Inside a robot's elbow, three nested gears turn on one axis, and this part supports the outermost through two ball bearings, 60 × 95 × 18, whose outer ends lie 62 mm behind and 16 mm ahead of a mounting face in the elbow casing. That face surrounds a Ø130 bore 18 mm deep and has six M8 threads on a 164 circle; ahead of it the free space is Ø200 and ends at 22 mm, and a nut on the gear's shaft draws the two inner rings toward each other. Tooth forces of up to 0.7 kN act 80, 100 and 120 mm behind the face, all is in grease, and 400 a year are needed.

The part is a sleeve with a flange, and what matters is that both bearing seats run true to the pilot. Turning does that, and C45 is ample for the load. Even if all three tooth forces pointed the same way, the rear bearing would see about 3.7 kN.

The sleeve is 78 mm long with a Ø95 seat at each end, each 18 mm deep. Between them the bore narrows to Ø86. Its two shoulders back up the outer rings, so when the nut draws the inner rings together, both bearings lose their play.

The flange is Ø186 and 16 mm thick, and its screws' heads are sunk 8 mm, flush with the front. It ends 6 mm short of the space's limit. Only 8 mm behind the flange are turned to the Ø130 pilot; the rest is Ø120, so it goes in without jamming.

CAD program (CadQuery, mm):

```python
"""Gear housing. Z runs ahead along the gears' axis, and the casing's mounting face lies at Z = -30."""

import cadquery as cq

CLEARANCE = {3: 3.2, 4: 4.5, 5: 5.5, 6: 6.6, 8: 9, 10: 11, 12: 13.5, 16: 17.5, 20: 24}
COUNTERBORE = {5: 10, 6: 11, 8: 14, 10: 17, 12: 20, 16: 26, 20: 38}
WIDE_SLIP = 0.1
PRESS = 0.02
EDGE = 0.5  # chamfer on turned edges

HOUSING_SEAT = -30
HOUSING_REAR = -92
HOUSING_FRONT = -14

barrel = (
    cq.Workplane("XY", origin=(0, 0, HOUSING_REAR))
    .circle(120 / 2)
    .extrude(HOUSING_SEAT - HOUSING_REAR)
)
spigot = (
    cq.Workplane("XY", origin=(0, 0, HOUSING_SEAT - 8))
    .circle((130 - WIDE_SLIP) / 2)
    .extrude(8)
    .edges("<Z")
    .chamfer(EDGE)
)
flange = (
    cq.Workplane("XY", origin=(0, 0, HOUSING_SEAT))
    .circle(186 / 2)
    .extrude(HOUSING_FRONT - HOUSING_SEAT)
    .edges("<Z")
    .chamfer(EDGE)
)

# Through bore, with a seat 18 deep at each end
housing = (
    barrel.union(spigot)
    .union(flange)
    .faces(">Z")
    .workplane(origin=(0, 0, 0))
    .hole(86)
    .faces(">Z")
    .workplane(origin=(0, 0, 0))
    .hole(95 - PRESS, 18)
    .faces("<Z")
    .workplane(origin=(0, 0, 0))
    .hole(95 - PRESS, 18)
)
housing = housing.edges("<Z or >Z").chamfer(EDGE)
housing = housing.edges(cq.selectors.RadiusNthSelector(0)).chamfer(EDGE)

# Clearance holes for screws, with a counterbore
result = (
    housing.faces(">Z")
    .workplane(origin=(0, 0, 0))
    .polarArray(82, 30, 360, 6)
    .cboreHole(CLEARANCE[8], COUNTERBORE[8], 8)
)
```
